900 a year are needed of the rotor's catch in a robot wrist brake. When power fails, a 5 mm steel pin drops parallel to the shaft, its centre 21.5 mm from the axis, and must stop the catch at up to 3000 rpm. From riding on top of the catch, the pin needs 2.8 ms to fall home, and it reaches 2 mm deep. The catch turns on a 20 mm shaft between two bronze discs, 29.5 mm across, pressed together by 130 N; it should slip at about 0.65 N m, so that the rotor is braked and not stopped dead. Nothing else stands within 24 mm of the axis. The joint's play when braked should be small.

More points mean less play, but the pin needs time to fall between them. At 3000 rpm the shaft turns 18° in a millisecond. A tapered point and the 5 mm pin together cover 27° at the pin's radius. Five points leave (72 − 27) / 18 = 2.5 ms, too little; four leave 3.5 ms. So it has four.

I cut it by laser from 2 mm wear steel of 450 HB, which takes the pin's blows without heat treatment, then tumble and blacken it. The points taper from 9 mm at the root to 4 mm at 22 mm radius, with 1 mm radii. The ring is no wider than the bronze discs, which keeps the mass that hits the pin small. With a friction of 0.2, two faces at about 12.4 mm radius slip at 2 × 130 × 0.2 × 0.0124 = 0.64 N m. The 20.2 mm bore runs free on the shaft.

CAD program (CadQuery, mm):

```python
"""Small brake star."""

import cadquery as cq

journal = 20
star_r = 22
clutch_d = 29.5
STAR_T, STAR_POINTS, STAR_ROOT, STAR_TIP = 2, 4, 9, 4

root = clutch_d / 2 - 1

point = (
    cq.Workplane("XY")
    .polyline([(root, -STAR_ROOT / 2), (star_r, -STAR_TIP / 2), (star_r, STAR_TIP / 2), (root, STAR_ROOT / 2)])
    .close()
    .extrude(STAR_T)
)

part = cq.Workplane("XY").circle(clutch_d / 2).extrude(STAR_T)
for i in range(STAR_POINTS):
    part = part.union(point.rotate((0, 0, 0), (0, 0, 1), i * 360 / STAR_POINTS))

part = part.edges("|Z").fillet(1)
part = part.cut(cq.Workplane("XY").circle(journal / 2 + 0.1).extrude(STAR_T))

result = part.rotate((0, 0, 0), (0, 0, 1), 180 / STAR_POINTS)
```
